An airboat's motor controller needs a housing that also cools it. 6,000 a year.

The circuit board is 52 x 26 x 1.6 mm. Parts reach 2.8 mm above it and 2.6 mm below; 3.4 mm leads also run beneath, out at both ends. The outer 0.8 mm of each long edge is bare and may be gripped. The board goes in from one end, and the whole is then stood on end and filled with heat-conducting resin.

At 50 A the transistors give off about 5 W. Air passes at roughly 5 m/s, drawn by the propeller. The underside sits on a hook-and-loop pad and loses no heat. The plinth's top gives room for 60 x 38 mm. There is spray, and the housing is in plain sight.

The section is the same from end to end and must conduct heat, so it is extruded in 6063 aluminium, sawn to 53 mm and anodised against spray.

The sleeve is 30 x 12 mm with 1.4 mm walls. Grooves 1.9 mm high hold the board by 0.8 mm of each edge, 5.8 mm above the base. That leaves 4.4 mm below it for the leads and 3.2 mm above for the tallest parts. The board slides in, and the grooves hold it level without screws. They don't stop it endways: with the case on end it would slip down, and the resin would run out. So the pouring fixture must close the lower end round the leads and hold the board 0.5 mm inside it until the resin sets.

A hollow 6 mm rib runs along each top edge and adds surface. Without the base, about 3,600 mm² faces the air. At 40 W/m²K, 5 W raises the case by 5 / (0.0036 x 40) = 35 K, an estimate to be tested. Both ends stay open for the leads, and the resin closes them.

CAD program (CadQuery, mm):

```python
"""Controller case."""

import cadquery as cq

SIDES = (-1, 1)  # starboard, port
ESC_L = 53
ESC_W = 30
ESC_H = 12
ESC_WALL = 1.4
ESC_TUBE_D = 6
BOARD = (52, 26, 1.6)
BOARD_Z = 5.8
RAIL_LAP, RAIL_T, RAIL_PLAY = 0.8, 1.2, 0.3  # the grooves that the board slides into


def esc_bore():
    """The room in the case's section, with a groove for each edge of the board."""
    wide, groove = ESC_W - 2 * ESC_WALL, BOARD[2] + RAIL_PLAY
    board_mid = BOARD_Z + BOARD[2] / 2
    rail = (
        cq.Workplane("XY")
        .box(ESC_L, wide - BOARD[1] + 2 * RAIL_LAP, groove + 2 * RAIL_T)
        .edges("|X")
        .fillet(0.4)
    )
    bore = (
        cq.Workplane("XY")
        .box(ESC_L, wide, ESC_H - 2 * ESC_WALL)
        .edges("|X")
        .fillet(0.6)
        .translate((0, 0, ESC_H / 2))
    )
    for s in SIDES:
        bore = bore.cut(rail.translate((0, s * wide / 2, board_mid)))
    slot = cq.Workplane("XY").box(ESC_L, BOARD[1] + RAIL_PLAY, groove)
    return bore.union(slot.translate((0, 0, board_mid)))


def make_esc_case():
    """An extruded sleeve, which is the controller's heat sink."""
    ribs = [(s * (ESC_W - ESC_TUBE_D) / 2, ESC_H + ESC_TUBE_D / 2 - ESC_WALL) for s in SIDES]
    end = cq.Workplane("YZ", origin=(-ESC_L / 2, 0, 0))
    tubes = end.pushPoints(ribs).circle(ESC_TUBE_D / 2).extrude(ESC_L)
    tube_bores = end.pushPoints(ribs).circle(ESC_TUBE_D / 2 - ESC_WALL).extrude(ESC_L)
    return (
        cq.Workplane("XY")
        .box(ESC_L, ESC_W, ESC_H, centered=(True, True, False))
        .edges("|X")
        .fillet(1.5)
        .union(tubes)
        # the creases between the sleeve and its ribs
        .edges(cq.selectors.BoxSelector((-1, -ESC_W, ESC_H - 1.4), (1, ESC_W, ESC_H + 0.1)))
        .fillet(0.6)
        .cut(tube_bores)
        .cut(esc_bore())
    )


result = make_esc_case()
```
